Each side of a small timing pulley needs a guide that keeps the belt from walking off. That is two per pulley, 6,000 a year.

The pulley is steel. Beside its teeth it has a seat 19.96 mm in diameter, and the teeth are 25.36 mm across the tips. After the guide is in place, a lip on the pulley is rolled over it to 21.4 mm diameter; the room for the guide between teeth and lip is 1 mm. The back of the running belt stands about 1.0 mm above the tooth tips. The belt is up to 11 mm wide in an 11.2 mm track, runs at up to 4 m/s, and may come in slightly askew. Its edge must not be cut. The pulley has to pass a 38.1 mm hole with the guides on. Expect dust and some water.

The guide is a dished washer, pressed from 1 mm DC01 strip, which fills the room under the lip exactly. Mild steel forms easily, and zinc plating protects it from water.

The bore is 20 mm, 0.04 mm over the seat. From there the belt side is flat out to 27.4 mm, level with the belt's back, so that a straight belt runs beside a flat face.

Beyond that the rim leans away by 0.3 mm over 2.1 mm, about 8°, and leads an askew belt back into the track. The bend is rounded to 4 mm, so there is no edge to cut the belt. The outside is 31.6 mm, 2.1 mm above the belt's back and well inside the 38.1 mm hole.

The same washer serves both sides, turned over.

The part in OpenSCAD (millimetres):

```openscad
// Pulley flange. Its belt side lies on z = 0, and the rim leans away from the belt.

$fn = 96;

RIM_D = 31.6;
RIM_T = 1;
RIM_BORE = 20;
RIM_FLAT_D = 27.4;
RIM_DISH = 0.3;

bore = RIM_BORE / 2;
flat = RIM_FLAT_D / 2;
rim = RIM_D / 2;

bend_r = 4 * RIM_T;
bend_angle = atan2(RIM_DISH, rim - flat);
bend_x = flat - bend_r * tan(bend_angle / 2);  // where the flat runs into the bend
bend_steps = 6;

// Arc from the flat at height z up to the leaning rim
function bend(z) = [
    for (i = [0 : bend_steps])
        let (a = bend_angle * i / bend_steps)
        [bend_x + bend_r * sin(a), z + bend_r * (1 - cos(a))]
];

function reversed(points) = [for (i = [len(points) - 1 : -1 : 0]) points[i]];

module section() {
    polygon(concat(
        [[bore, 0]],
        bend(0),
        [[rim, RIM_DISH], [rim, RIM_DISH + RIM_T]],
        reversed(bend(RIM_T)),
        [[bore, RIM_T]]
    ));
}

rotate_extrude() section();
```
